A hand lever has to be joined to the end of a press's drive shaft. The shaft end is 15.98 mm in diameter and 19 mm long, with a 5 x 5 x 16 mm key that rises to 10 mm from the axis; the press's housing ends 0.5 mm inboard of it. The lever's plain end is 9.84 mm in diameter and 11 mm long. Its axis leans 20° outwards from square to the shaft and crosses the shaft's axis 4.5 mm from the hub's inner face, on the side opposite the key; its tip comes to 10.3 mm from that crossing. The hand can bring 40 N m. Gloved hands touch this part and wipe it with alcohol. 1,000 a year.

Handling and alcohol ask for a smooth, plated part, and the loads are modest, so it is C45, turned, polished and chromed.

The outside tapers from 45 to 35 mm over the 19 mm length. That slope of about 15° brings the surface within about 5° of square to the leaning lever, so the drill starts well. A jig holds the angle.

The lever's hole is reamed to 9.8 mm, which gives a press fit of 0.04 mm without a screw.

The keyway runs right through so that it can be broached, and reaches 10.3 mm from the axis. At 40 N m the key pushes with 40,000 / 8 = 5,000 N on 2 x 16 mm of flank, about 156 MPa.

An M5 set screw at mid-length presses on the key and holds the hub along the shaft.

CAD program (build123d, mm):

```python
"""Lever hub."""

from build123d import *

HUB_BORE = 16  # keyed shaft end, only as long as its hub
KEY_W = 5
KEY_IN_HUB = 2.3
HUB_D = 45
HUB_END_D = 35
HUB_L = 19
LEVER_OUT = 20
LEVER_ROOT = 4.5
LEVER_HOLE = 9.8
UP = (Align.CENTER, Align.CENTER, Align.MIN)
LEVER_SEAT = Pos(0, 0, LEVER_ROOT) * Rot(0, LEVER_OUT - 90, 0)  # the lever's axis in its hub


def make_end_hub():
    with BuildPart() as hub:
        Cone(HUB_D / 2, HUB_END_D / 2, HUB_L, align=UP)
        Hole(HUB_BORE / 2)
        with Locations(Pos(HUB_D / 2, 0, HUB_L / 2) * Rot(0, 90, 0)):  # for the set screw
            Hole(5 / 2, HUB_D / 2)
    return hub.part


with BuildPart() as hub:
    add(make_end_hub())
    Box(HUB_BORE / 2 + KEY_IN_HUB, KEY_W, HUB_L, align=(Align.MIN, Align.CENTER, Align.MIN), mode=Mode.SUBTRACT)
    with Locations(LEVER_SEAT * Pos(0, 0, HUB_BORE / 4)):
        Cylinder(LEVER_HOLE / 2, HUB_D, align=UP, mode=Mode.SUBTRACT)

result = hub.part
```
